We need a robot forearm, 400 a year, that rolls about its own length and holds a bending wrist at its tip. Measure x from the roll reducer's output face and y from the mid-plane.

At x 0: Ø180 pilot, 18 M8 on Ø164, one Ø8 dowel. A Ø40 cable tube enters 110 mm on the axis.

The wrist, Ø158 and 139 mm wide, turns about a cross axis at x 540. Its reducer seats at y -80 (Ø110 spigot, twelve M6 on Ø140). A trunnion enters opposite: Ø56, flange at y 100, four M5 on Ø78 at ±35° and ±105° from +x.

Two motors, 90 mm square and 134 mm long, lie across: axes at x 192 and 294, faces at y -88 and +88, Ø80 spigots, four M6 on Ø100. Each drives a greased gear train outside y ±100, with idlers at x 264, 360, 456 and at 366, 462. Motors must be replaceable.

Root moment 1,200 N m in service, 3,600 N m in a crash. Keep it light; IP54.

I chose a cored sand casting in aluminium A356: a light closed box with the motors inside, which the yearly number justifies. The seats are milled.

A round neck, Ø136 outside and Ø112 inside, leads from the root flange into the motor room. Even in a crash it sees only 3,600 N m / 133 cm³ = 27 MPa, so stiffness and an even wall govern. The core flares with the neck for that reason.

The tip is a fork with a 162 mm gap. Its 20 mm cheek is bored for the reducer and its 18 mm cheek for the trunnion. Both side faces are flat at 100 mm from the middle. They carry the idler seats and 17 tapped holes each for an oval gear cover. The holes for the idlers, the motors, the reducer and the cable clamp run through the wall, and so do some of the cover's, so all these screws go in with thread sealant.

Motors enter from inside, through a 196 x 172 mm hatch opening underneath; their screws come from the gear side. The root screws bear on a faced ring behind the flange.

A void may form at the tip of the left cheek, so the first castings need checking there.

CAD program (CadQuery, mm):

```python
"""Forearm. Here x is counted from the elbow's axis, so the brief's x 0 lies at x 390; y is 0 in the mid-plane, and z is up.
J3 is the elbow's axis, J4 the forearm's roll, J5 the wrist's bend and J6 the tool's turn."""

import math
import cadquery as cq

FOREARM_LENGTH = 930  # J3 to J5, along J4
DRAFT = math.tan(math.radians(1.5))
STOCK = 3  # on cast faces that are machined
SPOT = 2  # depth of a spot face
LEAD_IN = 0.8
TIGHT = 0.02  # added to a dowel's size for the width of its slot
DRILL_POINT = 140
PITCH = {4: 0.7, 5: 0.8, 6: 1, 8: 1.25, 10: 1.5, 12: 1.75, 16: 2, 20: 2.5}
TAP_DRILL = {4: 3.3, 5: 4.2, 6: 5, 8: 6.8, 10: 8.5, 12: 10.2, 16: 14, 20: 17.5}
CLEARANCE = {4: 4.5, 5: 5.5, 6: 6.6, 8: 9, 10: 11, 12: 13.5, 16: 17.5, 20: 22}
HEAD = {4: 7, 5: 8.5, 6: 10, 8: 13, 10: 16, 12: 18, 16: 24}  # ISO 4762
GASKET = 0.5
DOWEL = 8


def pos(x=0, y=0, z=0):
    return cq.Location(cq.Vector(x, y, z))


def facing(way, x=0, y=0, z=0):
    """A place whose z looks along one axis of its link."""
    normal = cq.Vector(*(float(way[0] + "1") * (way[1] == axis) for axis in "XYZ"))
    x_dir = cq.Vector(0, 1, 0) if way[1] == "X" else cq.Vector(1, 0, 0)
    return cq.Location(cq.Plane(cq.Vector(x, y, z), x_dir, normal))


FLIP = cq.Location((0, 0, 0), (1, 0, 0), 180)
UPRIGHT = cq.Location((0, 0, 0), (1, 0, 0), 90)


def polar(radius, angle):
    return radius * math.cos(math.radians(angle)), radius * math.sin(math.radians(angle))


def circle_of(at, diameter, count, first=None):
    """Places on a bolt circle, straddling the axes unless the first angle is given."""
    first = 180 / count if first is None else first
    return [at * pos(*polar(diameter / 2, first + 360 * k / count)) for k in range(count)]


def oblong(x0, x1, y0, y1, radius=0):
    return [(x0, y0, radius), (x1, y0, radius), (x1, y1, radius), (x0, y1, radius)]


def corners(points):
    """For each corner (x, y, radius) of a polygon: where its round begins, its middle and its end."""
    spots, out = [cq.Vector(p[0], p[1], 0) for p in points], []
    for k, (here, point) in enumerate(zip(spots, points)):
        radius = point[2] if len(point) > 2 else 0
        back, on = (spots[k - 1] - here).normalized(), (spots[(k + 1) % len(spots)] - here).normalized()
        half = math.acos(max(-1, min(1, back.dot(on)))) / 2
        run = radius / math.tan(half)
        middle = here + (back + on).normalized() * (radius / math.sin(half) - radius) if radius else None
        out.append((here + back * run, middle, here + on * run))
    return out


def outline(points, at=cq.Location()):
    """A closed wire through corners (x, y) or (x, y, radius), on the plane of a place."""
    rounds = corners(points)
    here = rounds[-1][2]
    drawn = cq.Workplane(cq.Plane(at)).moveTo(here.x, here.y)
    for start, middle, end in rounds:
        if (start - here).Length > 1e-6:
            drawn = drawn.lineTo(start.x, start.y)
        if middle is not None:
            drawn = drawn.threePointArc((middle.x, middle.y), (end.x, end.y))
        here = end
    return drawn.close()


def inset(points, by):
    """A counterclockwise polygon with its sides moved inward."""
    spots, out = [cq.Vector(p[0], p[1], 0) for p in points], []
    for k, (here, point) in enumerate(zip(spots, points)):
        a, b = (here - spots[k - 1]).normalized(), (spots[(k + 1) % len(spots)] - here).normalized()
        moved = here + cq.Vector(-a.y - b.y, a.x + b.x, 0) * (by / (1 + a.dot(b)))
        radius = point[2] if len(point) > 2 else 0
        out.append((moved.x, moved.y, radius and radius - by * math.copysign(1, a.cross(b).z)))
    return out


def pad(points, low, high, at=cq.Location()):
    """Extrudes an outline between two heights of a place."""
    return outline(points, at * pos(0, 0, low)).extrude(high - low)


def loft(sections, ruled=False):
    return cq.Workplane(obj=cq.Solid.makeLoft([section.val() for section in sections], ruled)).clean()


def drafted(points, low, parting, high, at=cq.Location()):
    """Extrudes an outline both ways from the parting, with draft."""
    levels = sorted({low, parting, high})
    return loft([outline(inset(points, abs(h - parting) * DRAFT), at * pos(0, 0, h)) for h in levels], ruled=True)


def turn(profile, at=cq.Location()):
    """Revolves corners (radius, height) or (radius, height, round) about the z of a place."""
    return outline(profile, at * UPRIGHT).revolve(360, (0, 0, 0), (0, 1, 0))


def ring(inner, outer, low, high, at=cq.Location()):
    return turn(oblong(inner / 2, outer / 2, low, high), at)


def seat(at, diameter, depth):
    """A bore below a face, with its lead-in."""
    r = diameter / 2
    return turn([(0, -depth), (r, -depth), (r, -LEAD_IN), (r + LEAD_IN, 0), (0, 0)], at)


def blend(body, radius, *parts):
    """Fillets the seam between the parts that made a body."""
    old = cq.Compound.makeCompound([edge for part in parts for edge in part.edges().vals()])

    def is_seam(edge):
        spots = [edge.positionAt(t) for t in (0.3, 0.6)]
        return any(cq.Vertex.makeVertex(*spot.toTuple()).distance(old) > 1e-3 for spot in spots)

    return body.edges().filter(is_seam).fillet(radius)


def holes(places, drill, depth, thread=0, thread_depth=0, sink=0, sink_depth=0, point=DRILL_POINT):
    """The tools for a group of holes, each with its counterbore, thread and drill point."""
    steps = [(d / 2, z) for d, z in ((sink, sink_depth), (thread, thread_depth), (drill, depth)) if d]
    profile, top = [(0, 0)], 0
    for r, z in steps:
        profile += [(r, -top), (r, -z)]
        top = z
    profile.append((0, -top - drill / 2 / math.tan(math.radians(point / 2))))
    tool = turn(profile).val()
    return [tool.moved(place) for place in places]


def tapped(places, size, depth, sink=0, sink_depth=0):
    return holes(places, TAP_DRILL[size], depth + 3 * PITCH[size], size, depth, sink, sink_depth)


def clear(places, size, depth, sink_depth=0):
    return holes(places, CLEARANCE[size], depth, 0, 0, math.ceil(HEAD[size] * 1.1) * bool(sink_depth), sink_depth)


def dowel_slots(places, size=DOWEL, depth=10):
    """What a pilot or a first dowel centres, a dowel in a slot only clocks. The slot lies along x, which points to that centre"""
    half, length = (size + TIGHT) / 2, size + 3
    tool = pad(oblong(-length / 2, length / 2, -half, half, size / 2 - 0.1), -depth, 0).val()
    return [tool.moved(place) for place in places]


def zero_holes(*places):
    """Each joint has one in both its links. The pins of the mastering gauge enter the pair only when the joint stands at zero"""
    return holes(places, 4, 7, point=118)


WRIST_MOTOR = {"spigot": 80, "bolt_circle": 100}  # J5 and J6
J4_REDUCER = {"length": 68, "carrier": 180, "carrier_bolts": (164, 18)}
WRIST_REDUCER = {"outside": 156, "spigot": 110, "case_bolts": (140, 12)}  # J5 and J6
PILOT = 3
MODULE = 2
PINION_TEETH, IDLER_TEETH, J5_WHEEL_TEETH, WHEEL_TEETH = 24, 48, 36, 30
J5_IDLER_X, J6_IDLER_X = ([FOREARM_LENGTH - MODULE * ((wheel + IDLER_TEETH) / 2 + k * IDLER_TEETH) for k in range(count)] for wheel, count in ((J5_WHEEL_TEETH, 3), (WHEEL_TEETH, 2)))
J5_MOTOR_X, J6_MOTOR_X = (idlers[-1] - MODULE * (IDLER_TEETH + PINION_TEETH) / 2 for idlers in (J5_IDLER_X, J6_IDLER_X))
GEARCASE_FRONT = 322
FORK_GAP, FOREARM_SIDE, WRIST_MOTOR_FACE = 80, 100, 88  # each from the middle
J4_AXIS = facing("+X")
J5_SEAT = facing("+Y", FOREARM_LENGTH, -FORK_GAP)
J5_MOTOR_SEAT = facing("-Y", J5_MOTOR_X, -WRIST_MOTOR_FACE)
J6_MOTOR_SEAT = facing("+Y", J6_MOTOR_X, WRIST_MOTOR_FACE)


def case_bolts(reducer, at):
    return circle_of(at, *reducer["case_bolts"])


def carrier_bolts(reducer, at):
    return circle_of(at, *reducer["carrier_bolts"])


def carrier_dowel(reducer, at):
    """Clocks a link to its carrier"""
    return [at * pos(-reducer["carrier_bolts"][0] / 2, 0)]


def motor_bolts(motor, at):
    return circle_of(at, motor["bolt_circle"], 4)


FOREARM_ROOT = GEARCASE_FRONT + J4_REDUCER["length"]
ROOT_RADIUS, ROOT_FACE, ROOT_SPOT, NECK_RADIUS = 97, 406, 147, 68
OVAL_REAR, OVAL_RADIUS = 583, 84  # the oval's rear centre, and its radius at the seam
FORK_ROOT, FORK_WALL, FOREARM_WALL = 794, 18, 12
MOTOR_ROOM_HALF, MOTOR_SPOT_SMALL = 86, 122
HATCH, HATCH_FACE, HATCH_RIM = (572, 768), -89, 16
TOP_PADS, TOP_PAD_HEIGHT = (602, 768), 90
SCREW_RADIUS = 70
COVER_SCREWS = [(OVAL_REAR + k * (FOREARM_LENGTH - OVAL_REAR) / 4, s * SCREW_RADIUS) for k in range(5) for s in (1, -1)]
COVER_SCREWS += [(x + polar(SCREW_RADIUS, a)[0], polar(SCREW_RADIUS, a)[1]) for x, angles in ((OVAL_REAR, (120, 150, 210, 240)), (FOREARM_LENGTH, (30, 0, -30))) for a in angles]
TRUNNION_BORE, TRUNNION_BOLTS, AXLE_SPIGOT = 56, 78, (12, 3)
TRUNNION_SEAT = facing("+Y", FOREARM_LENGTH, FOREARM_SIDE)
TRUNNION_SCREWS = [pos(*polar(TRUNNION_BOLTS / 2, a)) for a in (-105, -35, 35, 105)]
IDLER_SEATS = [facing("-Y", x, -FOREARM_SIDE) for x in J5_IDLER_X] + [facing("+Y", x, FOREARM_SIDE) for x in J6_IDLER_X]
HATCH_SEAT = facing("-Z", sum(HATCH) / 2, 0, HATCH_FACE)
HATCH_SCREWS = [pos(s * x, t * y) for x, y in ((106, 31), (106, 93), (35, 93)) for s in (1, -1) for t in (1, -1)]
FOREARM_CLAMP = facing("-Y", 594, MOTOR_ROOM_HALF, -52)  # behind the J5 motor
J5_ZERO = cq.Location((0, 0, 0), (0, 1, 0), 60)
FOREARM_HOLES = {
    "root": clear(carrier_bolts(J4_REDUCER, facing("-X", FOREARM_ROOT)), 8, 17),
    "dowel": dowel_slots(carrier_dowel(J4_REDUCER, facing("-X", FOREARM_ROOT))),
    "index": tapped([facing("-Y", ROOT_FACE - 8, -ROOT_RADIUS - 3, z) for z in (-6, 6)], 4, 5),
    "zero": zero_holes(facing("+Y", ROOT_FACE - 8, ROOT_RADIUS), pos(FOREARM_LENGTH) * J5_ZERO * facing("+X", OVAL_RADIUS + 0.5, 91)),
    "right cover": tapped([facing("-Y", x, -FOREARM_SIDE, z) for x, z in COVER_SCREWS], 6, 13),
    "left cover": tapped([facing("+Y", x, FOREARM_SIDE, z) for x, z in COVER_SCREWS], 6, 13),
    "J5 case": clear(case_bolts(WRIST_REDUCER, facing("-Y", FOREARM_LENGTH, -FOREARM_SIDE)), 6, 24, 7),
    "J5 motor": clear(motor_bolts(WRIST_MOTOR, facing("-Y", J5_MOTOR_X, -FOREARM_SIDE)), 6, 15),
    "J6 motor": clear(motor_bolts(WRIST_MOTOR, facing("+Y", J6_MOTOR_X, FOREARM_SIDE)), 6, 15),
    "axles": tapped(IDLER_SEATS, 6, 23, *AXLE_SPIGOT),
    "trunnion": tapped([TRUNNION_SEAT * place for place in TRUNNION_SCREWS], 5, 13),
    "top pads": tapped([pos(x, y, TOP_PAD_HEIGHT) for x in TOP_PADS for y in (-23, 0, 23)], 8, 9),
    "hatch": tapped([HATCH_SEAT * place for place in HATCH_SCREWS], 5, 10),
    "clamp": tapped([FOREARM_CLAMP * pos(0, 0, MOTOR_ROOM_HALF - FOREARM_SIDE) * FLIP], 8, FOREARM_SIDE - MOTOR_ROOM_HALF + 3),
}


def oval(radius):
    return oblong(OVAL_REAR - radius, FOREARM_LENGTH + radius, -radius, radius, radius)


def forearm_room():
    """The motor room's core, with prints through the neck and the hatch."""
    inside, neck = OVAL_RADIUS - FOREARM_WALL + 2, NECK_RADIUS - FOREARM_WALL
    rear = OVAL_REAR - inside
    core = pad([(rear + 2, -inside, inside - 4), (FORK_ROOT - FORK_WALL, -inside, 6), (FORK_ROOT - FORK_WALL, inside, 6), (rear + 2, inside, inside - 4)], -MOTOR_ROOM_HALF, MOTOR_ROOM_HALF, facing("-Y"))
    core = core.faces("|Y").edges().fillet(4)
    neck_print = turn([(0, 340), (neck, 340), (neck, 478, 150), (neck + 9, 572), (0, 572)], J4_AXIS)  # it flares with the neck, for an even wall
    room = blend(core.union(neck_print), 22, core, neck_print)
    return room.union(pad(oblong(*HATCH, -MOTOR_ROOM_HALF, MOTOR_ROOM_HALF, 8), HATCH_FACE - 35, -60))


def forearm_casting():
    side, half = facing("-Y"), FOREARM_SIDE + STOCK
    pads = cq.Workplane()
    for x in TOP_PADS:
        pads = pads.union(loft([outline(oblong(x - 13 - e, x + 13 + e, -38 - e, 38 + e, 8 + e), pos(0, 0, z)) for z, e in ((TOP_PAD_HEIGHT - 8, 8), (TOP_PAD_HEIGHT + STOCK, -STOCK))]))
    pads = pads.intersect(drafted(oblong(OVAL_REAR - 50, FORK_ROOT + 50, 60, TOP_PAD_HEIGHT + STOCK - 0.5), -half, 0, half, side))

    body = drafted(oval(OVAL_RADIUS + FOREARM_SIDE * DRAFT), -half, 0, half, side)
    root = FOREARM_ROOT - PILOT - STOCK
    neck = turn(
        [(0, root), (ROOT_RADIUS, root), (ROOT_RADIUS, ROOT_FACE + SPOT), (NECK_RADIUS, ROOT_FACE + 2 * SPOT, 5), (NECK_RADIUS, 478, 150), (NECK_RADIUS + 9, 572), (0, 572)],
        J4_AXIS * cq.Location((0, 0, 0), (0, 0, 1), 180),
    )
    casting = (
        blend(body.union(neck), 20, body, neck)
        .union(pad(oblong(root + 4, ROOT_FACE - 1, -20, 20, 4), 80, ROOT_RADIUS + 3, side))  # zero mark
        .union(pads)
        .union(drafted(oblong(HATCH[0] - HATCH_RIM - 3, HATCH[1] + HATCH_RIM + 3, HATCH_FACE - 5, -60), -half, 0, half, side))
    )
    fork = pad(oblong(FORK_ROOT, 1100, -FORK_GAP, FORK_GAP + 2, 14), -100, 100)
    casting = (
        blend(casting.cut(fork), 4, casting, fork)
        .union(ring(0, WRIST_REDUCER["outside"] + 4, 0, STOCK, J5_SEAT))
        .cut(forearm_room())
    )
    for at, bore in forearm_bores():
        casting = casting.cut(turn([(0, -30), (bore / 2 - STOCK - 1, -30), (bore / 2 - STOCK, STOCK + 1), (0, STOCK + 1)], at))
    return casting


INNER_MOUTHS = [*((at * pos(0, 0, GASKET) * FLIP, WRIST_MOTOR["spigot"]) for at in (J5_MOTOR_SEAT, J6_MOTOR_SEAT)), (J5_SEAT, WRIST_REDUCER["spigot"])]


def forearm_bores():
    return [(facing("-Y", J5_MOTOR_X, -FOREARM_SIDE), WRIST_MOTOR["spigot"]), (facing("-Y", FOREARM_LENGTH, -FOREARM_SIDE), WRIST_REDUCER["spigot"]),
            (facing("+Y", J6_MOTOR_X, FOREARM_SIDE), WRIST_MOTOR["spigot"]), (TRUNNION_SEAT, TRUNNION_BORE)]


forearm = (
    forearm_casting()
    .intersect(pad(oblong(FOREARM_ROOT - PILOT, 1100, -FOREARM_SIDE, FOREARM_SIDE), -120, 120))
    .cut(pad(oblong(-140, 140, -110, 110), 0, 10, HATCH_SEAT))
    .cut(pad(oblong(OVAL_REAR - 50, FORK_ROOT, -60, 60), TOP_PAD_HEIGHT, TOP_PAD_HEIGHT + STOCK))
    .cut(ring(ROOT_SPOT, 2 * ROOT_RADIUS + 20, ROOT_FACE, ROOT_FACE + 8, J4_AXIS))
    .cut(seat(facing("-X", FOREARM_ROOT - PILOT), J4_REDUCER["carrier"], PILOT))
)
for at, bore in forearm_bores():
    forearm = forearm.cut(seat(at, bore, 25))
for at in (J5_MOTOR_SEAT, J6_MOTOR_SEAT):
    forearm = forearm.cut(ring(0, MOTOR_SPOT_SMALL, -6, GASKET, at))
forearm = forearm.cut(ring(0, WRIST_REDUCER["outside"] + 6, 0, 6, J5_SEAT))
for at, bore in INNER_MOUTHS:
    forearm = forearm.cut(seat(at, bore, 2))
forearm = forearm.cut(cq.Workplane().newObject([tool for tools in FOREARM_HOLES.values() for tool in tools]))

result = forearm
```
